- Holds a cable conduit upright behind a motor on the turning deck of a robot, so that it cannot swing into the motor.
- Deck: flat cast iron, not machined, 28 mm thick, which may be drilled and tapped.
- Conduit: Ø42, running vertically, gripped with its clamp's middle 189 mm above the deck.
- Clamp: a bought plastic holder, 22 mm high and 68 mm wide, with two M8 inserts 52 mm apart. It needs a flat vertical face.
- Load: weight and whip of the conduit, taken as 100 N in any direction at the clamp. The deck turns at up to 132°/s.
- Fitters reach past it by hand. Indoors, dusty; 150 a year.

A flat foot and a flat upright are all the job needs, so one strip of S235 is laser cut and bent once. No weld or pattern is involved.

The strip is 72 mm wide, a little more than the holder, and 4 mm thick. With 100 N at 189 mm the bend carries 18.9 N m. Its section modulus is 72 × 4² / 6 = 192 mm³, so the stress is 98 MPa, well under the steel's 235 MPa yield.

The upright is 200 mm high and has two 9 mm holes, 52 mm apart and 189 mm up, for the holder's screws. The foot is 50 mm long, with two 9 mm holes 44 mm apart for M8 screws into the deck. They stand 30 mm from the upright's outer face, clear of the bend's 4 mm inner radius.

Corners are rounded to 4 mm and the piece is tumbled, because hands pass close by. It is then painted.

The part in CadQuery (millimetres):

```python
"""Conduit stand."""

import cadquery as cq

CLEAR = {3: 3.4, 4: 4.5, 5: 5.5, 6: 6.6, 8: 9, 10: 11, 12: 13.5, 16: 17.5}
STAND_WIDTH = 72
STAND_THICK = 4
STAND_FOOT = 50
STAND_HIGH = 200
STAND_HOLES = (-30, 44)
PAD_STEP = 52
HOLDER_THICK = 22

STAND_FOOT_HOLES = [(STAND_HOLES[0], side * STAND_HOLES[1] / 2) for side in (-1, 1)]
STAND_HEAD_HOLES = [(side * PAD_STEP / 2, STAND_HIGH - HOLDER_THICK / 2) for side in (-1, 1)]

section = [
    (-STAND_FOOT, 0),
    (0, 0),
    (0, STAND_HIGH),
    (-STAND_THICK, STAND_HIGH),
    (-STAND_THICK, STAND_THICK),
    (-STAND_FOOT, STAND_THICK),
]
stand = (
    cq.Workplane("XZ")
    .polyline(section)
    .close()
    .extrude(STAND_WIDTH / 2, both=True)
    .edges("|Y")
    .edges(cq.selectors.NearestToPointSelector((0, 0, 0)))
    .fillet(2 * STAND_THICK)
    .edges("|Y")
    .edges(cq.selectors.NearestToPointSelector((-STAND_THICK, 0, STAND_THICK)))
    .fillet(STAND_THICK)
    .edges("(|X and >Z) or (|Z and <X)")
    .fillet(STAND_THICK)
)

foot_holes = cq.Workplane("XY").pushPoints(STAND_FOOT_HOLES).circle(CLEAR[8] / 2).extrude(STAND_THICK)
head_holes = cq.Workplane("YZ").pushPoints(STAND_HEAD_HOLES).circle(CLEAR[8] / 2).extrude(-STAND_THICK)

result = stand.cut(foot_holes).cut(head_holes)
```
